Fork heads on four hanging rods hold a flat steel crucible lid of about 120 kg, and each needs an eye on the lid's top. The fork's slot is 16 mm wide; it reaches 32 mm above the pin, and its prongs end 19 mm below it. The pin is a 16 mm screw. The lid must be able to tip when one end lands first, and if the machine settles on the lid, half its load, 10.7 kN, can press down through one pin. A fifth eye of the same kind serves for lifting. Surfaces get hot above the melt. Each lid takes five, so twenty a year.

A plate standing on the lid, with a single hole, gives the hinge that tipping needs. It is plasma-cut from 15 mm S355, which leaves 0.5 mm on each side in the fork's slot.

The hole is 16.5 mm and sits 30 mm above the lid. The prongs therefore end 11 mm above the surface and can swing without touching it. The lug's top lies 18 mm above the hole's centre, 14 mm short of the slot's root. The pin then presses on 16 x 15 mm with 10.7 kN, or 45 MPa.

The lug is 60 mm long at its foot for the weld, and its upper corners are rounded 20 mm. The hole is drilled, as a plasma-cut one would be too rough for a pin.

The part in CadQuery (millimetres):

```python
"""Lid lug. Its pin lies across the lid, so that the lid can tip when one end lands first."""

import cadquery as cq

LID_LUG = (60, 48, 15)
FORK_PIN_H = 30

width, high, t = LID_LUG
result = (
    cq.Workplane("XY")
    .box(width, t, high, centered=(True, True, False))
    .edges("|Y and >Z")
    .fillet(20)
    .cut(cq.Workplane("XZ").center(0, FORK_PIN_H).circle(16.5 / 2).extrude(t, both=True))
)
```
